Small joint piece for a soldering robot: it connects a holding rod to a thin tube that must be aimed. Two in each machine hold the needles that lead solder wire to the irons; a third holds an air nozzle.

Datum: the rod's shoulder, on its axis; z back along the rod, away from the piece, in mm.

- Rod: M4 end, 6 long, with a 5 mm shoulder that seats at z 0.
- Tube: 4 mm outside. Its axis crosses the rod's at z −14, and leans 10° from square, rising toward +z at the outlet end.
- The tube slides for setting, and is then held against 40 N along its axis, the feed motor's push in a jam.
- Small enough to stay within 10 mm of the rod's axis, as it sits close to the work.
- Flux fumes, warm air.
- 900 a year.

One piece can serve needle and nozzle, since both tubes are 4 mm. I mill a 12 × 12 × 19 mm block from aluminium 6061-T6; its corners lie about 8 mm from the rod's axis. The slanted hole and the side thread are drilled in a jig, which fixes the 10° for all 900.

The rod screws into a blind M4 thread in the end, and its shoulder seats on the block's face. The tube's hole is 4.1 mm, so the tube slides, and it leaves about 3 mm of metal below the rod's hole. The block ends 5 mm past the crossing point, which keeps nearly 2 mm under the slanted hole at its lowest end.

An M3 set screw enters from the side through 4 mm of thread. At 0.5 N m it presses with about 0.5 / (0.2 × 0.003) = 830 N. With a friction of 0.15, one contact alone holds 125 N, three times the jam load.

The model, in CadQuery:

```python
"""Needle block."""

from math import cos, radians, sin

import cadquery as cq

PITCH, CORE = 0.7, 3.3  # M4
ROD_THREAD = 6
NEEDLE_BLOCK, NEEDLE_SLANT, NEEDLE_HOLE, NEEDLE_BELOW = (12, 12, 19), 10, 4.1, 14
NEEDLE_WAY = (0, -cos(radians(NEEDLE_SLANT)), sin(radians(NEEDLE_SLANT)))  # toward the tip, in a needle block's frame
NEEDLE_SET_SCREW = 3


def make_needle_block():
    """Holds a wire needle, or the air nozzle."""
    width, depth, height = NEEDLE_BLOCK
    thread_end = ROD_THREAD + 2 * PITCH

    # Blind tapped hole, with room for the tap under the tip
    block = (
        cq.Workplane("XY", origin=(0, 0, -height))
        .box(width, depth, height, centered=(True, True, False))
        .edges("|Z")
        .fillet(1)
        .faces(">Z")
        .workplane(origin=(0, 0, 0))
        .hole(4, thread_end)
        .faces(">Z")
        .workplane(origin=(0, 0, 0))
        .hole(CORE, thread_end + 2 * PITCH)
    )

    needle = (
        cq.Workplane(cq.Plane(origin=(0, 0, -NEEDLE_BELOW), xDir=(1, 0, 0), normal=NEEDLE_WAY))
        .circle(NEEDLE_HOLE / 2)
        .extrude(depth, both=True)
    )
    set_screw = (
        cq.Workplane("YZ", origin=(0, 0, -NEEDLE_BELOW))
        .circle(NEEDLE_SET_SCREW / 2)
        .extrude(width / 2)
    )
    return block.cut(needle).cut(set_screw)


result = make_needle_block()
```
